Two contacts slide into a PPS-GF40 housing from behind, and one piece must then shut them in for good. Depths are from the housing's rear face, where the piece ends flush; sideways sizes are from its centre.

- The pocket is 14 x 4.35 mm with 0.4 mm corners, 1.3 deep. Below it lie two cells, 6 x 4.25 mm, centred 3.925 to each side, with a 1.85 mm web between them. All walls have 0.5° of draft.
- The contacts' collars lie 2.0 deep and must be held without end play.
- From each collar a 2.4 mm stem, with a 0.3 mm fillet at its root, runs out 3.05 from the centre. It ends in a tab 4.4 x 1 mm, centred 3.75 out, which is already there when the piece goes on.
- Pulls on both wires add up to 90 N rearward.
- The poles differ by 100 V, and wires are soldered on later.

Yearly need: 50,000.

The 90 N must pass into the housing through a joint that ends flush with the rear face. An ultrasonic weld does that, so the piece is moulded in the housing's own PPS-GF40, which also stands the soldering.

A 1.2 mm plate fills the pocket, and two spigots reach down to the collars. The plate stays 0.1 mm clear of the web, so the weld stops on the collars and leaves no end play. The web stands between the spigots and keeps the surface path between poles long.

Each opening is a keyhole: a 4.6 x 1.2 mm slot lets the tab through, and a 2.5 mm hole fits the stem. A countersink clears the fillet at the stem's root.

A bead round the rear 0.8 mm of the plate is moulded 0.2 mm proud and melts into the wall. The shape shown is as welded, fused 0.1 mm outside the pocket. About 29 mm² of seam then carries 3 MPa.

The model, in CadQuery:

```python
"""Retainer. As welded: a plate that goes on over the tabs and shuts the pocket, with two spigots that press on the collars.

x counts from the housing's front face toward the rear face, which is at LENGTH: a depth in the brief is LENGTH - x.
"""

import cadquery as cq

PITCH = 6.1
LENGTH = 16
POCKET_W, POCKET_H, POCKET_R = 14, 4.35, 0.4  # for the retainer, at the rear face
CELL_W, CELL_H = 6, 4.25  # for each collar
WEB_T = 1.85
DRAFT = 0.5
STEM_D = 2.4
TAB_T = 1
TAB_W, TAB_OFFSET = 4.4, 0.7  # set outward, for 3.1 of air between the tabs and 7.5 between their wires
COLLAR_X = 12
COLLAR_L = 2
STEM_R = 0.3
STEM_X = COLLAR_X + COLLAR_L
PLATE_T = 1.2
BEAD, BEAD_L = 0.2, 0.8  # moulded round the plate, a side; it melts into the pocket's wall, an ultrasonic shear joint
SEAM = BEAD / 2  # bead and wall melt alike, so they fuse this far outside the pocket
PLAY, TAB_PLAY = 0.05, 0.1  # a side: round its spigots and the stems; round the tabs as they pass


def pocket(step_x, floor_x, play=0):
    """The room of the retainer's plate, down to step_x, and from there a cell for each pole, down to floor_x."""
    plate = cq.Sketch().rect(POCKET_W, POCKET_H).vertices().fillet(POCKET_R).reset()
    cells = (
        cq.Sketch()
        .rarray(CELL_W + WEB_T, 1, 2, 1)
        .rect(CELL_W - 2 * play, CELL_H - 2 * play)
        .reset()
        .vertices()
        .fillet(POCKET_R)
        .reset()
    )
    room = cq.Workplane("YZ", origin=(LENGTH, 0, 0)).placeSketch(plate).extrude(step_x - LENGTH, taper=DRAFT)
    return room.union(
        cq.Workplane("YZ", origin=(step_x, 0, 0)).placeSketch(cells).extrude(floor_x - step_x, taper=DRAFT)
    )


def bead(height):
    """The rear edge of the retainer's plate, standing out by height."""
    return (
        cq.Workplane("YZ", origin=(LENGTH, 0, 0))
        .rect(POCKET_W + 2 * height, POCKET_H + 2 * height)
        .extrude(-BEAD_L)
        .edges("|X")
        .fillet(POCKET_R + height)
    )


plug = pocket(LENGTH - PLATE_T, STEM_X, PLAY).union(bead(SEAM))

# A keyhole for each stem and its tab
tabs = (
    cq.Workplane("YZ", origin=(STEM_X, 0, 0))
    .rarray(PITCH + 2 * TAB_OFFSET, 1, 2, 1)
    .rect(TAB_W + 2 * TAB_PLAY, TAB_T + 2 * TAB_PLAY)
    .extrude(LENGTH - STEM_X)
)
retainer = (
    plug.faces("<X")
    .workplane(origin=(STEM_X, 0, 0))
    .rarray(PITCH, 1, 2, 1)
    .cskHole(STEM_D + 2 * PLAY, STEM_D + 2 * STEM_R, 90)
    .cut(tabs)
)

result = retainer
```
